One side of the warm-air duct in a shower toilet; the opposite side is a matching half. Datum: the plane where they meet (z 0); x runs back from the mouth, y up from the bowl's rim, mm.

- Airway at that plane: roof (4,−9), (26,−17), (45,−17), (80,44), (106,44); floor (0,−20), (24,−29), (54,−29), (75,8), (106,8).
- Fan, 40 × 40 × 28, behind x 106, centred on y 26; it draws from the rear. Ahead of it, a heater in a 40 mm wide sleeve at 110 °C.
- Flap at the mouth: 2 mm pin at (5.4,−5.1), its end at z 21.9.
- The other half has 2.9 mm screw bosses at (40,−10.5) and (72,−11).
- Post for a 2.9 mm screw at x 122, z 26.5, top at y 11.5.
- Air thermistor in a grommet with a 4 mm neck, square through the sloping roof at (71,28), centred on z 0.
- Splashes that enter must run out at x 48.
- 30,000 a year.

The heater's 110 °C sleeve stands only 0.2 mm from this wall, so I take PPS with 40 % glass. As an open half shell it needs no core inside the bent airway: the injection mould opens straight across it.

The shell is 20.2 mm deep, half the fan's width plus 0.2 mm, and its wall is 1.8 mm thick. Fan and heater are simply shut in between the halves and need no screws of their own. Two pads with 3.5 mm holes take the screws into the other half.

The flap's pin turns in a 2.4 mm hole inside a 6.4 mm boss. The hole is a full circle, so the pin can't slip out once the halves are closed. At the lowest stretch, half of a 3 mm drain is cut into the edge.

A foot 2.2 mm thick ends in an open fork, 3.5 mm wide at its mouth and 3.4 mm at its root, which accepts some error in the post's place along its length.

The part in CadQuery (millimetres):

```python
"""Duct cover."""

from math import radians, tan
import cadquery as cq

DRAFT = 1
BOSS_H, CLEAR = 9, 3.5  # for 2.9 tapping screws
WALL = 2.5
DECK = WALL + BOSS_H
RISE = 20
DROP = 60
MOUTH, MOUTH_H = cq.Location((2, -14.5, 0), (0, 0, 1), -RISE), 12
FAN, FAN_H, FAN_X, AIR_Y, BAY_H, BAY_L = 40, 28, 106, 26, 36, 23
DUCT_W, DUCT_WALL, DIP, KNEES = FAN + 0.4, 1.8, (-17, -29), (45, 54)  # roof and floor
DUCT_SCREWS, DUCT_FOOT = [(40, -10.5), (72, -11)], 26.5
THERMISTOR = cq.Location((KNEES[0], DIP[0], 0), (0, 0, 1), DROP) * cq.Location((52, 0, 0), (1, 0, 0), -90)
FLAP_Y = 10


def airway(height, grow=0):
    """From the mouth through the dip and up the fall to the bays of heater and fan."""
    lines = []
    for s, dip, knee in zip((1, -1), DIP, KNEES):
        x, y, _ = (MOUTH * cq.Location((0, s * MOUTH_H / 2, 0))).toTuple()[0]
        bay = AIR_Y + s * BAY_H / 2
        lines.append([
            (x, y, 0),
            (x + (y - dip) / tan(radians(RISE)), dip, 0),
            (knee, dip, 0),
            (knee + (bay - dip) / tan(radians(DROP)), bay, 0),
            (FAN_X + FAN_H / 2, bay, 0),  # ends well inside the fan's bay
        ])
    plan = cq.Wire.makePolygon([cq.Vector(*p) for p in lines[1] + lines[0][::-1]], close=True)
    plan = plan.fillet2D(5, [v for v in plan.Vertices() if 10 < v.X < FAN_X - BAY_L - 0.5])
    if grow:
        plan = plan.offset2D(grow, "intersection")[0]
    channel = cq.Workplane("XY").add(plan).toPending().extrude(height, taper=0.5)
    fan_bay = (
        cq.Workplane("XY", origin=(FAN_X + FAN_H / 2, AIR_Y, 0))
        .rect(FAN_H + 0.4 + 2 * grow, FAN + 0.4 + 2 * grow)
        .extrude(height, taper=0.5)
    )
    return channel.union(fan_bay)


inner, outer, foot = DUCT_W / 2, DUCT_W / 2 + DUCT_WALL, 122
hinge = (MOUTH * cq.Location((0, FLAP_Y, 0))).toTuple()[0]

# The mouth, the fan's inlet, the drain at the lowest point and the seat of the thermistor
mouth = cq.Workplane(cq.Plane(MOUTH)).center(-10, 0).rect(20, 24).extrude(DUCT_W, taper=-0.5)
inlet = (
    cq.Workplane("XY", origin=(FAN_X + FAN_H, AIR_Y, 0))
    .rect(10, FAN - 2)
    .extrude(FAN / 2 - 1, taper=3)
)
drain = cq.Workplane("XZ", origin=(KNEES[1] - 6, DIP[1] + 1, 0)).circle(1.5).extrude(4)
thermistor = cq.Workplane(cq.Plane(THERMISTOR)).workplane(offset=-1).circle(4.1 / 2).extrude(4)

screw_pads = cq.Workplane("XY").pushPoints(DUCT_SCREWS).circle(13 / 2).extrude(2, taper=DRAFT)
half = (
    airway(outer, DUCT_WALL)
    .union(screw_pads)
    .cut(airway(inner))
    .cut(mouth)
    .cut(inlet)
    .cut(drain)
    .cut(thermistor)
)

# Hinge of the flap, and the forked foot
hinge_plane = cq.Workplane("XY", origin=(hinge[0], hinge[1], inner))
foot_post = (
    cq.Workplane("XY", origin=(foot, DECK + 1.1, inner))
    .rect(11, 2.2)
    .extrude(DUCT_FOOT + 4 - inner, taper=0.5)
)
foot_slot = (
    cq.Workplane("YX", origin=(foot, DECK, DUCT_W))
    .rect(8, CLEAR + 0.2)
    .extrude(DUCT_W - (DUCT_FOOT - CLEAR / 2), taper=0.5)
)
half = (
    half.union(hinge_plane.circle(6.4 / 2).extrude(DUCT_WALL))
    .union(foot_post)
    .cut(cq.Workplane("XY", origin=(hinge[0], hinge[1], inner)).circle(2.4 / 2).extrude(DUCT_WALL))
    .cut(foot_slot)
)

screw_holes = cq.Workplane("XY").pushPoints(DUCT_SCREWS).circle(CLEAR / 2).extrude(2)
result = half.cut(screw_holes)
```
